Behind a cross slide runs a cable chain that needs a roof. A tower above travels 100 mm to either side and reaches into the space through that roof.

Datum: underside of the slide's tray, centre plane, and the middle line of the tower's tabs. The tabs are 40 mm wide along x. The tower is 130 mm wide across and its lower edge passes 154.5 mm above the datum. Pleated strips, 44 mm wide, close the opening on both sides of the tower. Each needs 40 mm when folded. Hook-and-loop tape holds its end frames, which stand 141.7 to 152.3 mm above the datum, to the tower's tab and to the roof.

Parts inside reach 120 mm high. Two end walls, 460 mm wide with 20 mm upper corners, will be welded in, outer faces at x −37 and 56. The tray's side flanges have M4 nuts at x −16, height 40, their outer faces 230 mm from the centre plane. A painted band 464 mm wide meets the front edge.

It is wiped often. We need 30 a year.

An arch of constant section is a bending job: 2 mm aluminium 5052-H32, which also welds well to the end walls. The slot is cut by laser while the sheet is flat.

The hood is 464 mm wide, level with the band, and 93 mm long from wall to wall. Its top is at 153, so the tower clears it by 1.5 mm and the parts inside keep about 30 mm under the sheet. The bends have a 20 mm inner radius to match the walls' corners.

The slot's length is the tower's travel plus the folded strips: 65 + 100 + 40 = 205 mm to either side. It ends 5 mm before the bends begin, so they do not distort it. At 46 mm wide it passes the tabs with 3 mm on each side and the strips with 1 mm. One 4.5 mm hole low on each flank takes a screw into the tray.

The sheet alone would give the strips' outer frames no face for their tape: they meet only 1.3 mm of its edge at the slot's ends. So a 2 mm plate of the same aluminium, 44 mm wide and 12 mm high, stands upright under each end of the slot, flush with that end, and backs another 9.3 mm of the frame's height. It is welded to the sheet after bending, along the side away from the slot, so that the tape's face stays flat. Its lower edge is at 139, 19 mm above the parts inside.

The model, in build123d:

```python
"""Trough hood. The brief's datum is at x -4, y 0, z 675 here; z is up."""

from typing import NamedTuple
from build123d import *

X, Y, Z = Vector(1, 0, 0), Vector(0, 1, 0), Vector(0, 0, 1)
ADD = Mode.ADD
CUT = Mode.SUBTRACT
HERE = Location()
SIDES = (-1, 1)
SHEET = 2  # all bent covers
CLEARANCE = {2: 2.4, 2.2: 2.6, 2.5: 2.9, 2.9: 3.4, 3: 3.4, 4: 4.5, 5: 5.5, 6: 6.6, 8: 9}
COUNTERBORE = {2: 4.5, 2.2: 5, 2.5: 5.5, 2.9: 6.5, 3: 6.5, 4: 8.5, 5: 9.5, 6: 11, 8: 14}
HEADS = {  # diameter, height, key
    "ISO4762": {2: (3.8, 2, 1.5), 2.5: (4.5, 2.5, 2), 3: (5.5, 3, 2.5), 4: (7, 4, 3), 5: (8.5, 5, 4), 6: (10, 6, 5), 8: (13, 8, 6)},
    "ISO7380": {2.5: (4.7, 1.4, 1.5), 3: (5.7, 1.65, 2), 4: (7.6, 2.2, 2.5), 5: (9.5, 2.75, 3)},
    "TAPPING": {2.2: (4.2, 1.83, 1.5), 2.9: (5.5, 2.41, 2)},
    "ISO4026": {3: (3, 0, 1.5), 4: (4, 0, 2)},
}
CAP, BUTTON, TAPPING, GRUB = HEADS


class Screws(NamedTuple):
    """A pattern of like screws. way: where their heads face; grip: what they pass before the thread begins."""
    kind: str
    d: float
    length: float
    grip: float
    way: Vector
    points: list

    @property
    def name(self):
        return {CAP: "Cap screw M", BUTTON: "Button screw M", TAPPING: "Tapping screw ", GRUB: "Set screw M"}[self.kind] + f"{self.d:g}x{self.length:g}"

    @property
    def seats(self):
        return [facing(p, self.way) for p in self.points]


def facing(point, way):
    """The place at a point whose z looks that way."""
    return Location(Plane(Vector(point), z_dir=way))


def both(size, middle=0):
    return middle - size, middle + size


LIFT_TOP = 602
CARRIAGE_Z = (51, 63)
PLATE_Z = (LIFT_TOP, LIFT_TOP + 10)
Y_TRAY_Z = (PLATE_Z[1] + CARRIAGE_Z[1], PLATE_Z[1] + CARRIAGE_Z[1] + SHEET)
Y_HALF = 232
Y_CORNER = 20
TROUGH_X, TROUGH_TOP, TROUGH_SLOT = (-41, 52), 828, ((-27, 19), 205)
TAPE_PLATE = (44, 12)  # width and height of the plates to which the strips' end frames are taped
TROUGH_SCREWS = [Screws(BUTTON, 4, 6, SHEET, Y * s, [(-20, s * Y_HALF, 715)]) for s in SIDES]


def outline(points):
    """A sketch through corners (x, y), or (x, y, radius) where they are rounded."""
    with BuildSketch() as sketch:
        with BuildLine():
            Polyline(*[p[:2] for p in points], close=True)
        make_face()
        for x, y, r in (p for p in points if len(p) > 2 and p[2]):
            fillet(sketch.vertices().sort_by_distance((x, y, 0))[0], r)
    return sketch.sketch


def slab(sketch, axis, span, mode=ADD):
    """Extrudes a sketch, or a list of corners, along an axis. Its plane is yz for X, xz for Y, xy for Z."""
    sketch = outline(sketch) if isinstance(sketch, list) else sketch
    plane, way = {"X": (Plane.YZ, X), "Y": (Plane.XZ, Y), "Z": (Plane.XY, Z)}[axis]
    extrude(Pos(way * min(span)) * (plane * sketch), amount=max(span) - min(span), dir=way, mode=mode)


def block(xs, ys, zs, mode=ADD, r=0, axis="Z"):
    """A box between limits, with the edges along one axis rounded."""
    us, vs, span = {"X": (ys, zs, xs), "Y": (xs, zs, ys), "Z": (xs, ys, zs)}[axis]
    slab([(us[i], vs[k], r) for i, k in ((0, 0), (1, 0), (1, 1), (0, 1))], axis, span, mode)


def turned(profile, places=(HERE,), mode=ADD):
    """Revolves a profile of (radius, z) about the z of each place."""
    with BuildPart(mode=Mode.PRIVATE) as body:
        revolve(Plane.XZ * outline(profile), Axis.Z)
    add([place * body.part for place in places], mode=mode)


def drilled(d, depth, places, above=0):
    """Plain holes, down from each place."""
    turned([(0, above), (d / 2, above), (d / 2, -depth), (0, -depth)], places, CUT)


def passes(screws, sunk=0, above=0):
    """Clearance holes for a pattern of screws, counterbored if their heads are sunk."""
    drilled(CLEARANCE[screws.d], screws.grip + above, screws.seats, above)
    if sunk:
        drilled(COUNTERBORE[screws.d], 0, screws.seats, sunk)


def bent(points, thickness=SHEET):
    """The section of a bent strip along its corners (x, y, inner radius); the metal lies to the left of the way."""
    spots = [Vector(p[:2]) for p in points]
    ways = [(b - a).normalized() for a, b in zip(spots, spots[1:])]
    lefts = [Vector(-w.Y, w.X) for w in (ways[0], *ways, ways[-1])]
    inner = [s + (a + b) * (thickness / (1 + a.dot(b))) for s, a, b in zip(spots, lefts, lefts[1:])]
    radii = [(p[2] + thickness, p[2])[::1 if a.cross(b).Z > 0 else -1] if len(p) > 2 and p[2] else (0, 0) for p, a, b in zip(points, lefts, lefts[1:])]
    return outline([(s.X, s.Y, r) for s, (r, _) in zip(spots, radii)] + [(s.X, s.Y, r) for s, (_, r) in zip(inner, radii)][::-1])


def arch(half, foot, top, r):
    return [(half, foot), (half, top, r), (-half, top, r), (-half, foot)]


with BuildPart() as hood:
    slab(bent(arch(Y_HALF, Y_TRAY_Z[0], TROUGH_TOP, Y_CORNER)), "X", TROUGH_X)
    block(TROUGH_SLOT[0], both(TROUGH_SLOT[1]), (TROUGH_TOP - SHEET, TROUGH_TOP), CUT, r=1)
    for s in SIDES:  # welded under the slot's ends, flush with them
        block(both(TAPE_PLATE[0] / 2, sum(TROUGH_SLOT[0]) / 2), (s * TROUGH_SLOT[1], s * (TROUGH_SLOT[1] + SHEET)), (TROUGH_TOP - SHEET - TAPE_PLATE[1], TROUGH_TOP - SHEET))
    for screws in TROUGH_SCREWS:
        passes(screws)

result = hood.part
```
